A small air piston works a snap switch, and this part sets the point at which it does so. 600 are needed each year.

Datum: the end face of the piston's stem with air on, measured towards the switch.

- The stem has an M2 x 0.4 thread, 4.2 mm deep, on the axis.
- The switch's plunger, 1.6 mm across and on the same axis, starts at 1.2 mm and clicks at 1.7 mm. It must not be driven beyond 1.95 mm.
- Without air the piston goes back 0.9 mm.
- The cavity's floor is 2.55 mm from the axis. The other side is open during adjustment, and that is the only way in for a tool.
- The setting is made under air, by feel, and then fixed with a wicking thread locker.
- A little air blows along the stem and should not play on the plunger.

Only 0.25 mm lies between the click and the plunger's limit, so the adjustment must be fine and countable. The head has six notches round its rim, and a blade turns it from the open side. One notch moves it 0.4 / 6 = 0.07 mm. Two notches past the click make 0.13 mm, about the middle of the window.

The head is 4.8 mm across, which clears the cavity's floor by 0.15 mm. Being much wider than the plunger, it also turns the escaping air aside. It is 1.4 mm thick, so at the set point a gap of about 0.4 mm stays under it and it can still be moved either way.

The shank is 4 mm long and stays clear of the hole's bottom. A 1.5 mm relief below the head gives the thread somewhere to end.

I turn it from 303 stainless, which cuts cleanly at this size and does not rust. The face that meets the plunger is finished last.

CAD program (FreeCAD, mm):

```python
"""Trip screw. The underside of its head lies on z = 0."""

import math

import FreeCAD as App
import Part
from FreeCAD import Vector

LEAD = 0.3  # chamfer at the shank's end, to start the thread
TRIP_SCREW_D, TRIP_SCREW_L = 2, 4
TRIP_RELIEF_D, TRIP_RELIEF_L = 1.5, 0.9
TRIP_HEAD_D, TRIP_HEAD_T = 4.8, 1.4  # it also shields the switch's plunger from the air that slips past
TRIP_NOTCHES, TRIP_NOTCH_D = 6, 1.5  # a blade turns it by these from the side, through the cavity's open side


def half_section(points):
    """A turned part's half section from (radius, height) corners."""
    corners = [Vector(x, 0, z) for x, z in points]
    return Part.Face(Part.makePolygon(corners + corners[:1]))


r = TRIP_SCREW_D / 2
screw = half_section([
    (0, -TRIP_SCREW_L), (r - LEAD, -TRIP_SCREW_L), (r, LEAD - TRIP_SCREW_L), (r, -TRIP_RELIEF_L), (TRIP_RELIEF_D / 2, -TRIP_RELIEF_L),
    (TRIP_RELIEF_D / 2, 0), (TRIP_HEAD_D / 2, 0), (TRIP_HEAD_D / 2, TRIP_HEAD_T), (0, TRIP_HEAD_T)
]).revolve(Vector(0, 0, 0), Vector(0, 0, 1), 360)

notches = []
for i in range(TRIP_NOTCHES):
    angle = 2 * math.pi * i / TRIP_NOTCHES
    base = Vector(TRIP_HEAD_D / 2 * math.cos(angle), TRIP_HEAD_D / 2 * math.sin(angle), -TRIP_HEAD_T)
    notches.append(Part.makeCylinder(TRIP_NOTCH_D / 2, 3 * TRIP_HEAD_T, base))

result = screw.cut(notches)
Part.show(result)
```
